Two 12 mm steel ropes lift a crane's carriage through 9.99 m, and both wind on this part. They come down from sheaves 9.5 m above, 180 mm to each side of the drum's middle, and must wind evenly so that the load stays centred. Each rope pulls 11.5 kN in service and 27.8 kN when the brake holds its limit. Two turns of each must always stay on, and each end is held by two clamps with an M12 bolt each. End discs carry the drum on spigots of 281.9 mm diameter, 20 mm long, with twelve holes for M10 on a 301 mm circle. Between their flanges there is room for 455 mm; a plate lies 201 mm from the axis. Forty a year.

At 320 mm outside, the ropes lie on a 324 mm circle, 27 times their own thickness. The travel then takes 9.8 turns; with two dead turns, twelve grooves are enough. At 14 mm pitch, two sets fit on 440 mm.

One set is right-handed and the other left-handed, so both ropes move alike and the load stays in the middle. The rope's slant to its sheave stays within 1 degree. Grooves have a 6.4 mm radius and are 4 mm deep, with turned run-outs at their ends.

Heavy S355 tube saves boring out a solid bar. Under the grooves 19.5 mm of wall remain: 27.8 kN / (14 x 19.5 mm) is about 100 N/mm² of squeeze. The ends are bored to 282 mm for the discs, which leaves 19 mm of wall for the M10 threads. The four clamp holes pass between those threads.

CAD program (CadQuery, mm):

```python
"""Drum."""

import math

import cadquery as cq


def circle(diameter, count, start=0):
    angles = [math.radians(start + 360 * k / count) for k in range(count)]
    return [(diameter / 2 * math.cos(a), diameter / 2 * math.sin(a)) for a in angles]


def square_groove(lip, floor, z, width):
    """The corners (diameter, z) of a turned groove."""
    return [(lip, z + width), (floor, z + width), (floor, z), (lip, z)][::1 if floor > lip else -1]


SIDES = (1, -1)
PITCH = {3: 0.5, 4: 0.7, 5: 0.8, 6: 1, 8: 1.25, 10: 1.5, 12: 1.75, 16: 2, 20: 2.5, 24: 3}
GROOVE_R = 6.4
DRUM_D, DRUM_BORE, DRUM_SEAT, DRUM_L = 320, 273.05, 282, 440
GROOVE_PITCH, GROOVE_TURNS, GROOVE_START, GROOVE_DEPTH, RUN_OUT = 14, 12, 12, 4, 16
GROOVE_END, RUN_OUT_D = GROOVE_START + GROOVE_TURNS * GROOVE_PITCH, DRUM_D - 2 * GROOVE_DEPTH - 0.6
ROPE_CLAMP_Z = 203
DISC_SPIGOT = 20
DISC_BOLTS = circle(301, 12, 2.5)
DRUM_DISC_Z = DRUM_L / 2 - DISC_SPIGOT - 2


def tapped(plane, thread, places, depth):
    """Blind tapped holes: the thread, and the core hole that goes three pitches deeper."""
    core = round(thread - PITCH[thread] + 0.01, 1)
    threads = plane.pushPoints(places).circle(thread / 2).extrude(-depth)
    cores = plane.pushPoints(places).circle(core / 2).extrude(-depth - 3 * PITCH[thread])
    return threads.union(cores)


def turned(profile):
    """Revolves (diameter, z) corners about z."""
    points = [(d / 2, z) for d, z in profile]
    return cq.Workplane("XZ").polyline(points).close().revolve(360, (0, 0, 0), (0, 1, 0))


def drum_helix(hand, diameter, turns):
    """Right-handed on the drum's +z half, left-handed on the other."""
    return cq.Wire.makeHelix(GROOVE_PITCH, GROOVE_PITCH * turns, diameter / 2, lefthand=hand < 0)


def drum_section():
    half = [(RUN_OUT_D, GROOVE_START + RUN_OUT / 2), (DRUM_D, GROOVE_START + RUN_OUT / 2), *square_groove(DRUM_D, RUN_OUT_D, GROOVE_END - RUN_OUT / 2, RUN_OUT),
            (DRUM_D, DRUM_L / 2 - 1), (DRUM_D - 2, DRUM_L / 2), (DRUM_SEAT + 2, DRUM_L / 2), (DRUM_SEAT, DRUM_L / 2 - 1), (DRUM_SEAT, DRUM_DISC_Z), (DRUM_BORE, DRUM_DISC_Z)]
    return [(d, -z) for d, z in half[::-1]] + half


def rope_clamps(angle):
    """Holes for a clamp near the end of each rope."""
    return (
        cq.Workplane("YZ", origin=(DRUM_D / 2, 0, 0))
        .pushPoints([(0, s * ROPE_CLAMP_Z) for s in SIDES])
        .circle(12 / 2)
        .extrude(-25)
        .rotate((0, 0, 0), (0, 0, 1), angle)
    )


centre = DRUM_D / 2 - GROOVE_DEPTH + GROOVE_R
drum = turned(drum_section())

disc_bolts = tapped(cq.Workplane("XY", origin=(0, 0, DRUM_L / 2)), 10, DISC_BOLTS, 20)
drum = drum.cut(disc_bolts).cut(disc_bolts.mirror("XY"))

seat_x = centre + GROOVE_R * math.cos(math.radians(100))
seat_z = GROOVE_R * math.sin(math.radians(100))
for hand, start in ((1, GROOVE_START), (-1, -GROOVE_END)):
    turn = (
        cq.Workplane("XZ")
        .moveTo(seat_x, seat_z)
        .threePointArc((centre - GROOVE_R, 0), (seat_x, -seat_z))
        .close()
        .sweep(drum_helix(hand, 2 * centre, 1), isFrenet=True)
        .rotate((0, 0, 0), (0, 0, 1), 90)
    )
    for k in range(GROOVE_TURNS):
        drum = drum.cut(turn.translate((0, 0, start + k * GROOVE_PITCH)), clean=False)

for angle in (50, 75):
    drum = drum.cut(rope_clamps(angle))

result = drum
```
